The lid closes the base of a small camera robot and carries the hinge of its head. Measure from the centre of its top face: x right, y rearward, z up.

- Housing: rim at z −4.4, outline 45.7 × 58.7 mm. A tongue 0.9 mm thick and 1 mm high stands 1 mm inside the outline.
- Circuit board: top at z −5.9, to be clamped at x ±17.5, y −23.3 and 20.7, where M2 screws with 3.5 mm heads pass.
- Hinge bracket: centred at y −11, with 2 mm tapping screws at x ±10 and a locating pocket 8.6 × 2.1 mm. Hinge friction pulls each screw with up to 10 N.
- Plugs from above: two of 12.7 × 2.54 mm, long side along y, at x ±9.3, y 10; one of 12.7 × 5.1 mm at x 0, y 23.2.
- A flat flex 4.2 mm wide at x 9.2 and a 4.5 × 5.9 mm plug pass near y −20.
- Make 3,000 a year, for dry rooms.

The lid is an ABS moulding with a 2 mm top, made in a plain two-plate tool because every window and boss lies along the opening direction. Its skirt overlaps the housing's tongue with 0.1 mm of play.

Four bosses reach down to the board and clamp it on the posts below, so the lid's screws hold both. Brass rings, 4 mm across, sit under the screw heads and keep them from scraping the ABS.

Two further bosses give the bracket's screws depth that the 2 mm top lacks. Two studs, 1.9 mm across and 2 mm high, enter the bracket's pocket and locate it. The plug windows leave at least 0.3 mm round each plug. The front window is 23 × 5 mm, so the 4.5 mm plug passes through at assembly. A 1.2 mm chamfer runs round the top edge.

The part in CadQuery (millimetres):

```python
"""Lid. Here z starts at the underside of the base, so the top face, the brief's z 0, lies at z = 32.3."""

import math
import cadquery as cq

DRAFT = 0.7
PLAY = 0.1
LEAD_IN = 0.3
INNER_R = 0.5  # between the inside of a wall and its floor
PEG_Z = 17
BASE_W, BASE_D, BASE_R, BASE_H = 46, 59, 6.5, 32.3
SEAM_Z = 27.9
BASE_WALL = 1.9
LID_T = 2
TONGUE = 0.9
LID_CHAMFER, LID_RING_D = 1.2, 4
LID_SCREW = 2
LID_RING_L = 1.5
POST_X, POST_FRONT, POST_REAR = 17.5, -23.3, 20.7
POSTS = [(x, y) for y in (POST_FRONT, POST_REAR) for x in (-POST_X, POST_X)]  # each takes a lid screw
CABLE_WINDOW = (0, -19.8, 23, 5)  # x, y, width, depth
PORT_X, PORT_Y, EXPANSION_Y = 9.3, 10, 23.2
LID_WINDOWS = [CABLE_WINDOW, (-PORT_X, PORT_Y, 3.2, 13.4), (PORT_X, PORT_Y, 3.2, 13.4), (0, EXPANSION_Y, 13.6, 5.8)]  # 0.3 free round plugs of 2.54 mm pitch
DRIVER_Z = 25.4
DRIVER_T = 1
DRIVER_TOP = DRIVER_Z + DRIVER_T
TILT_Y = -11
BRACKET_SCREW_X = 10
BRACKET_POCKET, STUD_X = 2.2, 3.2
SLOPE = math.tan(math.radians(DRAFT))


def rod(d, start, way, length):
    return cq.Solid.makeCylinder(d / 2, length, cq.Vector(*start), cq.Vector(*way))


def drafted(w, d, r, z0, z1, at=(0, 0)):
    """A rounded block that has its size at z0 and narrows toward z1."""
    plane = cq.Plane(origin=(*at, z0), xDir=(1, 0, 0), normal=(0, 0, math.copysign(1, z1 - z0)))
    outline = cq.Sketch().rect(w, d).vertices().fillet(r)
    return cq.Workplane(plane).placeSketch(outline).extrude(abs(z1 - z0), taper=DRAFT)


def post(d, z0, z1, at):
    """A round boss or cored hole that has its diameter at z1 and grows by the draft toward z0."""
    height = abs(z1 - z0)
    return cq.Solid.makeCone(d / 2 + height * SLOPE, d / 2, height, cq.Vector(*at, z0), cq.Vector(0, 0, math.copysign(1, z1 - z0)))


def bore(d, start, way, depth):
    """A hole with a lead-in at its mouth."""
    mouth = cq.Solid.makeCone(d / 2 + LEAD_IN, d / 2, LEAD_IN, cq.Vector(*start), cq.Vector(*way))
    return cq.Workplane(obj=mouth).union(cq.Workplane(obj=rod(d, start, way, depth)))


shrink, under = (SEAM_Z - PEG_Z) * SLOPE, BASE_H - LID_T
w, d, r = BASE_W - 2 * shrink, BASE_D - 2 * shrink, BASE_R - shrink
skirt = BASE_WALL - TONGUE - PLAY
room = (
    drafted(w - 2 * BASE_WALL, d - 2 * BASE_WALL, r - BASE_WALL, SEAM_Z, under)
    .faces(">Z").edges().fillet(INNER_R)
    .union(drafted(w - 2 * skirt, d - 2 * skirt, r - skirt, SEAM_Z, SEAM_Z + 1 + PLAY))
)
part = drafted(w, d, r, SEAM_Z, BASE_H).faces(">Z").edges().chamfer(LID_CHAMFER).cut(room)

for at in POSTS:  # the bosses clamp the driver board on the posts
    part = (
        part.union(cq.Workplane(obj=post(LID_RING_D + 1.2, under + 0.3, DRIVER_TOP, at)))
        .cut(cq.Workplane(obj=post(LID_SCREW + 0.2, BASE_H, DRIVER_TOP, at)))
        .cut(cq.Workplane(obj=rod(LID_RING_D, (*at, BASE_H), (0, 0, -1), LID_RING_L)))
    )

for side in (-1, 1):
    part = (
        part.union(cq.Workplane(obj=post(4, under + 0.3, DRIVER_TOP + 0.4, (side * BRACKET_SCREW_X, TILT_Y))))
        .cut(bore(1.55, (side * BRACKET_SCREW_X, TILT_Y, BASE_H), (0, 0, -1), 6))
        .union(cq.Workplane(obj=post(BRACKET_POCKET - 0.3, BASE_H - 0.3, BASE_H + 2, (side * STUD_X, TILT_Y))))  # locates the bracket
    )

for x, y, width, depth in LID_WINDOWS:
    part = part.cut(drafted(width, depth, 0.2, BASE_H, under, (x, y)))

result = part
```
